Cleaners lift this lid off a robot's tank at every refill, with one gloved hand and no tools. Beside it lies a fixed lid of similar shape, and they must be told apart at a glance and by touch.

Origin: the mast's axis, on the tank's top; x right, y forward, mm. The lid fills the right half of an opening whose edges are at x 133.4 and y 100.4, with a corner radius of about 24. At the rear it ends over the tank's edge at y −176, where a thumb hollow lies underneath. The fixed lid meets it at x 0. A collar, 106 square with 30 mm corners, stands round the mast.

Its top is level with the housing, 14 above the tank. A gutter below it rises to 10. Four pegs, 4 mm across and 9 high, stand at x 20 and 115, y −155 and 78. Disinfectant drips on it. 2,000 a year.

Nothing holds this lid but its weight and four pegs, so it comes off with a thumb under the rear edge. Its sockets are 4.8 mm wide at the mouth for 4 mm pegs: loose enough to drop on blind, close enough to hold the lid in its opening.

I mould it in black ABS with a 2.5 mm wall. Under a top at 14 mm that leaves 1.5 mm over the gutter's rim; a 4 mm wall would touch it. The sockets are 8 mm bosses that stand on the tank's top and carry the lid.

Round the collar it keeps a 0.4 mm gap at its foot, which opens to 0.9 mm at the top, as both lean away. The rear edge rolls down on an 11 mm radius, so drips that reach it run off to the back. The rest of the top is level: drips stay there until they are wiped off or find a gap.

Raised diamonds, 0.4 mm high on a 20 mm grid, mark it as the half that opens, for the eye and for a gloved hand. The one at x 123.5, y 80 ends 0.1 mm inside the top's rounded corner. With the pattern 0.5 mm farther out, its tip would reach 0.4 mm past that corner and catch in the mould.

CAD program (CadQuery, mm):

```python
"""Filler lid. x and y are the brief's; z counts from the floor, so that the tank's top, the brief's z = 0, lies at LID_Z = 706."""

import math
import cadquery as cq

THIN = 2.5  # small mouldings
DRAFT = 1
PIN_DRAFT = 0.6
SEAM = 0.4
DIP_Z = 398
HOUSING_Z = (DIP_Z, 720)
LID_X, LID_Y, LID_R, LID_Z = 133, (-176, 100), 24, 706
LID_PEGS = [(x, y) for x in (20, 115) for y in (-155, 78)]
PEG_D = 4
DIAMOND = 20
COLLAR_W = 106
COLLAR_R = 30


def tan(degrees):
    return math.tan(math.radians(degrees))


def pins(spots, d, start, end, draft):
    """A round boss or hole at each spot, d across at start and narrowing by the draft angle toward end."""
    length, way = abs(end - start), math.copysign(1, end - start)
    pin = cq.Solid.makeCone(d / 2, d / 2 - length * tan(draft), length, dir=cq.Vector(0, 0, way))
    return (
        cq.Workplane("XY", origin=(0, 0, start))
        .pushPoints(spots)
        .eachpoint(lambda loc: pin.moved(loc), useLocalCoordinates=True)
    )


def lid_body(inset):
    """One lid half as a solid: its rear edge rolls down to the tank's edge."""
    x0, x1 = SEAM / 2 + inset, LID_X - inset
    front, r = LID_Y[1] - inset, LID_R - inset
    height = HOUSING_Z[1] - LID_Z + 1
    plan = (
        cq.Workplane("XY", origin=(0, 0, LID_Z))
        .moveTo(x0, LID_Y[0] - 5)
        .lineTo(x1, LID_Y[0] - 5)
        .lineTo(x1, front - r)
        .tangentArcPoint((x1 - r, front), relative=False)
        .lineTo(x0, front)
        .close()
        .extrude(height, taper=DRAFT)
    )

    rear, top = LID_Y[0] + inset, HOUSING_Z[1] - inset
    roll = (
        cq.Workplane("YZ")
        .polyline([(rear, LID_Z), (LID_Y[1] + 5, LID_Z), (LID_Y[1] + 5, top), (rear + 0.4, top)])
        .close()
        .extrude(LID_X + 1, both=True)
        .faces(">Z")
        .edges("<Y")
        .fillet(11 - inset)
    )

    # the collar's opening, drawn at its wide upper end and narrowing downward
    grow = SEAM + inset + height * tan(DRAFT)
    width = COLLAR_W + 2 * grow
    collar = (
        cq.Workplane("YX", origin=(0, 0, LID_Z + height))
        .placeSketch(cq.Sketch().rect(width, width).vertices().fillet(COLLAR_R + grow))
        .extrude(height, taper=DRAFT)
    )
    return plan.intersect(roll).cut(collar)


socket = PEG_D + 0.8
lid = (
    lid_body(0)
    .cut(lid_body(THIN))
    .union(pins(LID_PEGS, socket + 3.2, HOUSING_Z[1] - THIN, LID_Z, DRAFT))
    .cut(pins(LID_PEGS, socket, LID_Z, HOUSING_Z[1] - THIN, PIN_DRAFT))
)

half = DIAMOND / 2
grid = [(half * column, LID_Y[0] + 16 + half * row) for row in range(1, 26) for column in range(2 - row % 2, 13, 2)]
studs = [(x + 3.5, y) for x, y in grid if (x + 3.5 > COLLAR_W / 2 + half or abs(y) > COLLAR_W / 2 + half + 2) and y < LID_Y[1] - half - 4]  # 3.5 keeps the last tip inside the rounded corner

# diamond texture
texture = (
    cq.Workplane("XY", origin=(0, 0, HOUSING_Z[1]))
    .pushPoints(studs)
    .polygon(4, 2 * (half - 1.2))
    .extrude(0.4)
)

result = lid.union(texture)
```
